Four pads lie between a robot's steel lift plate and the underside of the shelf that it carries. They must keep the shelf from sliding when the robot brakes or turns it, and keep steel off painted steel. A full shelf puts 5,900 N on the four together.

Their centres form a 380 × 540 mm rectangle about the plate's middle. The plate is 600 × 850 mm with 85 mm corner radii. It is 3 mm sheet, and toward each pad three ribs fan out under it, 14° apart; only the middle one runs beneath the pad's centre. Screw heads and hoisting holes lie on a 332 mm circle and must stay uncovered. Every millimetre of thickness adds to the robot's lowered height, so 5 mm is the limit. Dust, no oil. Acrylic foam tape holds the pads, so that worn ones can be peeled off and changed on site. 8,000 a year.

Grip and wear ask for rubber, and EPDM ages well in a dry hall. Acrylic tape holds poorly on bare EPDM, so the pad's underside gets a primer made for it before the tape goes on. The pads are 130 × 170 mm, which spreads 1,475 N over about 213 cm²: 0.07 MPa, low enough that the rubber hardly creeps. That size also lies along the middle rib and reaches over a second with one corner; the third it barely touches. Between the ribs the load rests on bare sheet. At their tips they stand 93 mm apart, and a strip of 3 mm sheet across that gap bends to 0.07 × 93² / 8 / 1.5, about 50 MPa. The pad's outer corner reaches 44 mm past the middle rib's tip; there the sheet overhangs and bends to 0.07 × 44² / 2 / 1.5, about 45 MPa. Steel bears both easily. The pad keeps clear of the screw circle.

I take 3 mm of thickness. It keeps the shelf off the steel and costs little of the lowered height. The corners have a 30 mm radius, as a square corner is the first place a bonded pad peels when a shelf drags across it.

The shape is flat with no holes, so a steel-rule die cuts it from sheet in one stroke. Such a die is cheap, and 8,000 a year would not repay a rubber mould.

CAD program (FreeCAD, mm):

```python
"""Plate pad, drawn about its own middle: x runs along the plate's 600 mm side, and z = 0 is the face toward the plate."""

import FreeCAD as App
import Part
from FreeCAD import Vector

PAD = (130, 170, 3)
PAD_R = 30

w = PAD[0]
h = PAD[1]
r = PAD_R
t = PAD[2]

pad = Part.makeBox(w, h, t, Vector(-w / 2, -h / 2, 0))
corners = [e for e in pad.Edges if e.BoundBox.ZLength > t / 2]
result = pad.makeFillet(r, corners)
Part.show(result)
```
